Nearly everything on this underwater crawler bolts to its deck. 20 a year; millimetres from its centre.

- Frames below: M6 at (±351, ±85), (±351, ±140), (±152, ±140).
- Vertical thrusters, 128 through: (±251, ±230), four M5 on 148 circles, from 0°.
- Level thrusters below: M6 (±426, ±261); M5 (±333, ±337), (±308, ±283).
- Keel: M6 (351, 0), (-351, ±34), (±152, ±34).
- Tether anchor: M6 (-466, ±28), (-466, ±58).
- Sonar bracket: M6 (388, 108), (420, 108), (452, 108).
- Sonar neck: (0, -230), six M5 on a 124 circle, from 30°.
- Lamps: (±368, ±155), M5 28 either side in y.
- Side floats: M8 (±110, ±290).
- Bumper recess 986.6 × 740.6, corners R99.3: M4 (±140, ±361), (±484, ±50); 4.2 tapping screws (±380, ±361), (±484, ±230).

Leads with 20 mm plugs pass down. The tether's 7 mm core, its 26 mm plug already on, is laid in at y = 0 from the -x end. Each thruster pushes 115 N; the anchor takes 1,000 N.

With this many holes and no depth, the deck is a laser-cut plate of 6061-T6, finished in a drilling jig and anodised.

It is 5 mm thick. That gives six turns of thread to the M5 screws of the vertical thrusters and the sonar neck, so they need no nuts underneath. The side floats' M8 bolts need more thread than that, so they get clinch nuts in reamed 10.5 holes.

The outline follows the bumper's recess, 0.3 inside it. Between the bolt rows the plate is windowed: the openings save mass, and the large ones let leads drop to the thrusters and drives. Where a lead passes alone, a 28 mm hole takes a grommet with a 22 mm bore, which the plug still fits through. Solid strips remain over all four frames, so the loads run straight into them. The cut edges are broken by 0.3, because leads and hands pass them.

CAD program (CadQuery, mm):

```python
"""Deck."""

import math
import cadquery as cq

CLEARANCE = {4: 4.5, 5: 5.5, 6: 6.6}
BULKHEAD_X = 351
CROSS_X = 152
POD_L = 100
CAP_L = 24
GLAND_L = 43
STRUT_Z = -10
LEVEL_X, LEVEL_Y, LEVEL_Z, LEVEL_ANGLE = 417, 265, 276, 25
SLING_Z = 106
SLING_R = 29.5
WELL_X = 251
WELL_Y = 230
WELL_SCREW_R = 74
DECK_WELL_D = 128
DECK_T = 5
DECK_INSET = 6
FRAME_T = 12
BULKHEAD_SCREWS = (-140, -85, 85, 140)
CROSS_SCREWS = (-140, 140)
KNEES = (-BULKHEAD_X, -CROSS_X, CROSS_X)
KNEE_SCREW_Y = 34
BUMPER_W = 24
FLOAT_BOLTS = (-110, 110)
FLOAT_BOLT_Y = 290
CLINCH_D = 10.5  # hole for an M8 self-clinching nut
COVER_L = 998
COVER_W = 752
COVER_R = 105
NECK_SCREW_R = 62
DRUM_BACK_Y = 102
BRACKET_Y = DRUM_BACK_Y + FRAME_T / 2
BRACKET_SCREWS = (388, 420, 452)
LAMP_Y = 155
LAMP_LEAD_X = 402
CLAMP_X = 368
CLAMP_SCREWS = (-28, 28)
ANCHOR_X = -466
ANCHOR_SCREWS = (-58, -28, 28, 58)
CORE_SLOT = 12
RISER_X = 451
GROMMET_HOLE = 28
SIDES = (-1, 1)


def sin(degrees):
    return math.sin(math.radians(degrees))


def cos(degrees):
    return math.cos(math.radians(degrees))


def circle_of(radius, count, start=0, about=(0, 0)):
    return [(about[0] + radius * cos(start + 360 * k / count), about[1] + radius * sin(start + 360 * k / count)) for k in range(count)]


def level_thruster(end, side):
    return cq.Plane((end * LEVEL_X, side * LEVEL_Y, LEVEL_Z), (0, 0, 1), (-end * cos(LEVEL_ANGLE), side * sin(LEVEL_ANGLE), 0))


def spot(frame, x, y, z):
    """The place on the deck below a point of the frame."""
    return frame.toWorldCoords((x, y, z)).toTuple()[:2]


CORNERS = [(end, side) for end in SIDES for side in SIDES]
LEVEL_LEAD_Z = POD_L + CAP_L + GLAND_L + 25

BUMPER_SCREW_INSET = 15
RIM_X, RIM_Y = COVER_L / 2 - BUMPER_SCREW_INSET, COVER_W / 2 - BUMPER_SCREW_INSET
BUMPER_SCREWS = [(end * x, -y) for end in SIDES for x, y in ((380, RIM_Y), (RIM_X, 230))]
RIM_SCREWS = [(end * x, -y) for end in SIDES for x, y in ((140, RIM_Y), (RIM_X, 50))]  # these go on through the bumper into the cover's bosses
RISER_SLOT, RISER_SLOT_X = (30, 160), RISER_X - 9
LEVEL_HOLE = (spot(level_thruster(1, 1), 0, 0, LEVEL_LEAD_Z)[0], COVER_W / 2 - BUMPER_W - GROMMET_HOLE / 2 - 4)  # clear of the bumper
LEAD_HOLES = [(end * x, side * y) for end, side in CORNERS for x, y in ((LAMP_LEAD_X, LAMP_Y), LEVEL_HOLE)]

# x, y, length, width, corner radius; each is repeated on both sides and at both ends
WINDOWS = [
    (RISER_SLOT_X, 0, *RISER_SLOT, 8),
    (249, 0, 162, 280, 14),  # the leads drop through these
    (77, 0, 118, 300, 14),
    (445, 190, 48, 100, 14),
    (105, 218, 80, 86, 14),
    (0, 324, 170, 48, 14),
    (165, 320, 80, 56, 14),
    (405, 318, 84, 52, 22),
    (368, 232, 56, 66, 14),
]


def mirrored(x, y):
    return list(dict.fromkeys((end * x, side * y) for end, side in CORNERS))


def rounded_plate(points, length, width, radius):
    return cq.Workplane("XY").pushPoints(points).rect(length, width).extrude(DECK_T).edges("|Z").fillet(radius)


def deck_outline():
    deck = rounded_plate([(0, 0)], COVER_L - 2 * DECK_INSET, COVER_W - 2 * DECK_INSET, COVER_R - DECK_INSET)
    for x, y, length, width, radius in WINDOWS:
        deck = deck.cut(rounded_plate(mirrored(x, y), length, width, radius))
    # the tether's core is laid in from the end
    slot_l = COVER_L / 2 - RISER_SLOT_X
    core_slot = cq.Workplane("XY").center(-RISER_SLOT_X - slot_l / 2, 0).rect(slot_l, CORE_SLOT).extrude(DECK_T)
    return deck.cut(core_slot)


def make_deck():
    level = [level_thruster(*corner) for corner in CORNERS]
    m6_clear = (
        [(end * BULKHEAD_X, y) for end in SIDES for y in BULKHEAD_SCREWS]
        + [(end * CROSS_X, y) for end in SIDES for y in CROSS_SCREWS]
        + [spot(frame, 0, 0, STRUT_Z) for frame in level]
        + [(BULKHEAD_X, 0)]
        + [(x, side * KNEE_SCREW_Y) for x in KNEES for side in SIDES]
        + [(ANCHOR_X, y) for y in ANCHOR_SCREWS]
        + [(x, BRACKET_Y) for x in BRACKET_SCREWS]
    )
    m4_clear = [(side * x, side * y) for side in SIDES for x, y in BUMPER_SCREWS + RIM_SCREWS]
    m5_clear = (
        [spot(frame, 0, side * SLING_R, SLING_Z) for frame in level for side in SIDES]
        + [(end * CLAMP_X, side * LAMP_Y + y) for end, side in CORNERS for y in CLAMP_SCREWS]
    )
    # a thread is drawn at its major diameter
    m5_tapped = (
        [p for end, side in CORNERS for p in circle_of(WELL_SCREW_R, 4, 0, (end * WELL_X, side * WELL_Y))]
        + circle_of(NECK_SCREW_R, 6, 30, (0, -WELL_Y))
    )
    float_bolts = [(x, side * FLOAT_BOLT_Y) for x in FLOAT_BOLTS for side in SIDES]
    return (
        deck_outline()
        .faces(">Z").workplane(origin=(0, 0, 0))
        .pushPoints(mirrored(WELL_X, WELL_Y)).hole(DECK_WELL_D)
        .pushPoints(mirrored(0, WELL_Y)).hole(2 * 45)  # the near one drains the sonar's neck
        .pushPoints(LEAD_HOLES).hole(GROMMET_HOLE)
        .pushPoints(m6_clear).hole(CLEARANCE[6])
        .pushPoints(m4_clear).hole(CLEARANCE[4])
        .pushPoints(m5_clear).hole(CLEARANCE[5])
        .pushPoints(m5_tapped).hole(5)
        .pushPoints(float_bolts).hole(CLINCH_D)
    )


result = make_deck()
```
